We need the middle length of a ship model's hull, 208 mm wide and 132 mm deep. Measure along from the mounting's centre and up from the keel. Stern and bow sections meet it at -95 and +205 mm and are glued on; their laps take the outer half of a 5 mm wall over 10 mm. Half breadths at 0 are 66 mm at 10 high, 78 at 47, 103 at 81 and 104 at the sheer. At -190 they are 64 at 18, 77 at 46 and 100 at 75. At 165 they are 56 at 13, 64 at 50 and 97 at 88. A mounting plate, 156 × 110 mm, lies 24 mm up. It has four M6 screws at ±66 and ±47 mm and two 6 mm locating pins on the keel line at ±50. Loads are 100 N fore and aft or sideways. It floats in fresh water and must be light. Five a year.

Five double-curved hulls a year don't pay for a mould, so I print this in PA12 powder, which needs no supports inside the shell. It is painted afterwards.

The wall is 5 mm. At each end the inner half runs on for 10 mm as a lap, 2.4 mm thick, with 0.2 mm left for glue. The section is then 320 mm long.

The load enters through the plate, so the hull is solid from the keel up to a flat pad at 24 mm, 160 × 114 mm. That leaves 2 mm round the plate. Four 8 mm holes, 9 mm deep, are for threaded inserts for the M6 screws, since threads in nylon would wear as models are changed. The usual M6 insert for plastics wants that size; a 7 mm hole would be 1 mm too small for it. That leaves 6 mm of nylon to the pad's side. Two 6.3 mm holes, 10 mm deep, take the locating pins. The play lets them be bonded in true to the keel line.

CAD program (CadQuery, mm):

```python
"""Midship."""

import math
import cadquery as cq

HULL_PLATE_L = 156
HULL_PLATE_W = 110
HULL_SCREWS = [(x, y) for x in (-66, 66) for y in (-47, 47)]
KEEL_PINS, KEEL_PIN_D, KEEL_PIN_DEPTH = [(-50, 0), (50, 0)], 6, 10  # bonded in on the keel line, they give the model the same heading each time it is fitted
SHEER = 132
HULL = [(-368, 0, 28, (58, 32), (70, 46), (90, 71), 90),
        (-190, 0, 9, (64, 18), (77, 46), (100, 75), 100),
        (0, 0, 0.5, (66, 10), (78, 47), (103, 81), 104),
        (165, 0.04, 2, (56, 13), (64, 50), (97, 88), 101),
        (288, 0.3, 11, (32, 26), (34, 56), (74, 100), 81),
        (349, 0.7, 27, (16, 39), (13, 61), (41, 108), 47),
        (358, 1.1, 42, (3, 48), (2.5, 63), (3, 114), 4)]
HULL_WALL, HULL_PAD = 5, 24
HULL_CUTS, HULL_LAP = (-95, 205), 10  # three lengths, glued and faired under the paint


def hull_body(wall=0.0):
    """The hull through its raked stations, or the room that a wall of that thickness leaves in it."""
    sections = []
    for k, (x, rake, keel, *side) in enumerate(HULL):
        stem = k == len(HULL) - 1
        x += wall * ((k == 0) - 3 * stem)
        thick = wall * math.hypot(1, rake / 2) * (0.1 if stem else 1)
        (y0, z0), (y1, z1), (y2, z2), y3 = side
        half = [(y0 - 0.7 * thick, z0 + 0.9 * wall), (y1 - thick, z1 + 0.4 * wall), (y2 - thick, z2 + 0.3 * wall), (y3 - thick, SHEER + 3 * bool(wall))]
        corners = [(0, keel + wall), *half, *[(-y, z) for y, z in half[::-1]]]
        sections.append([cq.Vector(x + rake * z, y, z) for y, z in corners])
    stations = [(x + rake * SHEER) / 1000 for x, rake, *_ in HULL]
    lines = [cq.Edge.makeSpline(list(points), parameters=stations) for points in zip(*sections)]
    strakes = [cq.Face.makeRuledSurface(a, b) for a, b in zip(lines, lines[1:] + lines[:1])]
    ends = [cq.Face.makeFromWires(cq.Wire.makePolygon(sections[k], close=True)) for k in (0, -1)]
    return cq.Workplane(obj=cq.Solid.makeSolid(cq.Shell.makeShell(strakes + ends)))


def slab(a, b):
    return cq.Workplane("XY").box(b - a, 300, 200, centered=False).translate((a, -150, -10))


def hull_section(aft, fore):
    """The shell between two cuts, with the inner half of each lap."""
    hull = hull_body()
    inner = hull_body(HULL_WALL / 2 + 0.1)
    section = hull.intersect(slab(aft, fore))
    for lap in (slab(aft - HULL_LAP, aft), slab(fore, fore + HULL_LAP)):
        section = section.union(inner.intersect(lap).intersect(hull))
    pad = (
        cq.Workplane("XY")
        .box(HULL_PLATE_L + 4, HULL_PLATE_W + 4, HULL_PAD, centered=(True, True, False))
        .edges("|Z")
        .fillet(8)
    )
    room = hull_body(HULL_WALL).cut(pad)
    return section.cut(room)


result = (
    hull_section(*HULL_CUTS)
    .copyWorkplane(cq.Workplane("XY", origin=(0, 0, HULL_PAD)))
    .pushPoints(HULL_SCREWS)
    .hole(8, 9)  # for M6 inserts
    .copyWorkplane(cq.Workplane("XY", origin=(0, 0, HULL_PAD)))
    .pushPoints(KEEL_PINS)
    .hole(KEEL_PIN_D + 0.3, KEEL_PIN_DEPTH)
)
```
